In our turbomolecular pump, fixed blade rows are stacked with rings between them. This ring separates two of the lower rows and centres the stack.

Heights are from the upper face of the row below. That row is two loose halves with a rim 6 mm thick, 276 mm outside and 262 mm inside. They must be kept together. Under them, another ring ends in a spigot 276 mm across and 2.5 mm high, above a 284 mm shoulder. The next row's rim, of the same diameters, has to lie at exactly 10 mm. The ring above it has a 276.1 mm socket that reaches down to 8 mm and needs a spigot to sit on.

Rotor blades, 260 mm across, spin inside at 30,000 rpm. The casing's bore is 285 mm. The stack is pressed together with 4 kN, in vacuum and mildly corrosive gas. Three per pump, so 1,200 a year.

Height matters most here, because errors add up through the stack. The ring is turned from 6061-T6 tube, skirt first, and nickel plated against the gas.

Its body is 10 mm high, with a 262 mm bore that leaves 1 mm round the blade tips. The faces on the rims take the 4 kN at about 0.8 MPa.

A skirt hangs 8 mm down: 6 mm round the two halves, which holds them together, and 2 mm over the spigot below, which centres the ring. Its bore is 276.1 mm, 0.05 mm of play all round. It stops 0.5 mm above the shoulder, so the load always goes through the rims.

On top, a 276 mm spigot 2.5 mm high takes the next ring, again with 0.5 mm to spare under its skirt.

The outside is 284 mm. That gives the skirt a wall of nearly 4 mm and leaves 0.5 mm to the casing.

The model, in OpenSCAD:

```openscad
// Low spacer.

$fn = 360;

EDGE = 0.5;  // chamfer on turned edges
LOW_ROW = 6;  // height of the stator's row
STATOR_Z = [266.5, 282.5];
SHROUD_R = 131;
RIM_R = 138;
STACK_R = 142;
STEP = 2;
RIM_PLAY = 0.05;

height = STATOR_Z[1] - STATOR_Z[0] - LOW_ROW;
skirt = LOW_ROW + STEP;
skirt_bore_r = RIM_R + RIM_PLAY;
step_z = height - STEP - EDGE;

// The skirt goes round the stator's rim and centres on the step of the ring below.
module spacer_section() {
    polygon([
        [SHROUD_R, EDGE], [SHROUD_R + EDGE, 0],
        [skirt_bore_r, 0],
        [skirt_bore_r, EDGE - skirt], [skirt_bore_r + EDGE, -skirt],
        [STACK_R - EDGE, -skirt], [STACK_R, EDGE - skirt],
        [STACK_R, step_z - EDGE], [STACK_R - EDGE, step_z],
        [RIM_R, step_z],
        [RIM_R, height - EDGE], [RIM_R - EDGE, height],
        [SHROUD_R + EDGE, height], [SHROUD_R, height - EDGE]
    ]);
}

rotate_extrude() spacer_section();
```
